Please design the piece that holds a rubber buffer ring at the end of a linear rail's travel. Heights are from the rail's base. The rail has a 6 mm counterbore with its floor at 3 mm, and an M3 button-head screw, head 5.7 mm across, goes down through your piece and that hole. The rail's top is at 6.5 mm.

The ring has a 4.5 mm bore and a 2 mm cord, and its middle must sit at 11 mm. There it meets the edge of a plate on the carriage, which pushes sideways with up to 27 N when a motor stalls. The carriage's end seal lies under that plate, flush with its edge, with its top at 9.7 mm. Nothing may touch the seal. Each machine has six, so 1,800 a year.

Everything here is round and on one axis, and 1,800 a year suits bar work: turned and parted from free-cutting steel, then blackened.

The body is 5.8 mm across, so it drops into the 6 mm counterbore, whose wall helps to keep it upright. The length is 9.1 mm. Its top 2.2 mm is a neck of 4.8 mm, which stretches the ring slightly and leaves the 2 mm cord 0.1 mm free above and below. The screw's 5.7 mm head closes the neck.

Stretched on its neck, the ring stands about 4.35 mm from the axis and the body 2.9 mm, so the seal is still about 1.45 mm from the steel when the plate meets the rubber. Taken as a cantilever from the counterbore's floor, 27 N at 8 mm gives 216 N mm, or about 12 MPa with the 3.2 mm bore. Steel carries that easily.

CAD program (FreeCAD, mm):

```python
"""Stop sleeve. Sits in a rail's counterbore; its screw's head keeps the rubber ring on its neck.
z = 0 is the counterbore's floor, 3 mm above the rail's base."""

import FreeCAD as App
import Part
from FreeCAD import Vector

RAIL_H = 6.5
RAIL_SINK = 3.5
GUIDE_H = 10
RAIL_FLOOR = RAIL_H - RAIL_SINK
STOP_SLEEVE_D = 5.8
STOP_NECK_D = 4.8
STOP_NECK_L = 2.2
BUFFER_CORD = 2
BUFFER_Z = GUIDE_H + BUFFER_CORD / 2
STOP_TOP = BUFFER_Z + STOP_NECK_L / 2
STOP_SLEEVE_L = STOP_TOP - RAIL_FLOOR
SPACER_BORE = 3.2

stop = Part.makeCylinder(STOP_SLEEVE_D / 2, STOP_SLEEVE_L - STOP_NECK_L)
stop = stop.fuse(Part.makeCylinder(STOP_NECK_D / 2, STOP_SLEEVE_L))
stop = stop.cut(Part.makeCylinder(SPACER_BORE / 2, STOP_SLEEVE_L + 2, Vector(0, 0, -1)))

result = stop.removeSplitter()
Part.show(result)
```
